Cooling air enters a generator canopy through grilles in its corner panels. Behind each grille we need a screen that stops rain and noise from passing straight through, yet lets the air by.

A grille has 8 columns and 7 rows of 25 mm square holes at a pitch of 30 mm. From its middle the holes reach 117.5 mm to each side and 102.5 mm up and down. The panel's inner face is flat. On it, 145 mm are free to each side of the grille's middle, and 220 mm in depth. Three grilles lie one above the other, 427 mm apart, and each gets its own screen.

About 0.21 m³/s passes each grille, at up to 40 °C. The fan has little pressure to spare, so the way past the screen shouldn't be much narrower than the holes. Water that gets in must not stand behind the grille. Two corners with three grilles each, on 300 sets: 1,800 pieces a year.

A plate leans inward from the foot of the grille, between two cheeks that reach back to the panel. Air rises over its top edge, while rain and sound that come in level hit the plate.

It is a channel of 2 mm DC01 with two folds, laser cut, and its cheeks are stitch welded to the panel. Inside it is 248 mm wide, against 235 for the holes. The plate is 260 mm long and starts 7.5 mm below the lowest hole. At 30° to the wall it rises 225 mm, which is 13 mm above the highest hole.

The angle sets the air's way out. At 30° the top edge stands 134 mm from the wall, so 134 × 248 = 33,200 mm² are open, close to the grille's 56 × 625 = 35,000. At 20° it would be 93 mm and 23,000 mm², which would leave the air a third less room than the holes.

At the foot the plate stays about 4 mm off the panel, and water runs out through that slit.

The part in OpenSCAD (millimetres):

```openscad
// Corner baffle. The origin lies on the panel's inner face, 110 mm below the grille's middle; y points into the canopy and z up.

$fn = 96;

SHEET = 2;  // canopy and cabinet sheet, bent to an inside radius of one thickness
CORNER_BAFFLE = [252, 260, 30];  // wide, long, angle
eps = 0.01;

// A plate with its top edge on y = 0 and its two top corners rounded.
module outline(wide, high, radius) {
    hull() {
        for (side = [-1, 1])
            translate([side * (wide / 2 - radius), -radius]) circle(radius);
        translate([-wide / 2, -high]) square([wide, high - radius]);
    }
}

// A channel lying on its legs, its back on y = 0.
module channel(wide, high, t) {
    difference() {
        outline(wide, high, 2 * t);
        translate([0, -t]) outline(wide - 2 * t, high, t);
    }
}

// A plate that leans in from the foot of a grille between two cheeks: air goes over it, sound and rain don't.
module baffle(wide, long, angle) {
    intersection() {
        translate([0, 6, 0])
            rotate([-angle, 0, 0])
                linear_extrude(long) channel(wide, long, SHEET);
        translate([-wide / 2 - eps, 0, -long])
            cube([wide + 2 * eps, long, 3 * long]);
    }
}

baffle(CORNER_BAFFLE[0], CORNER_BAFFLE[1], CORNER_BAFFLE[2]);
```
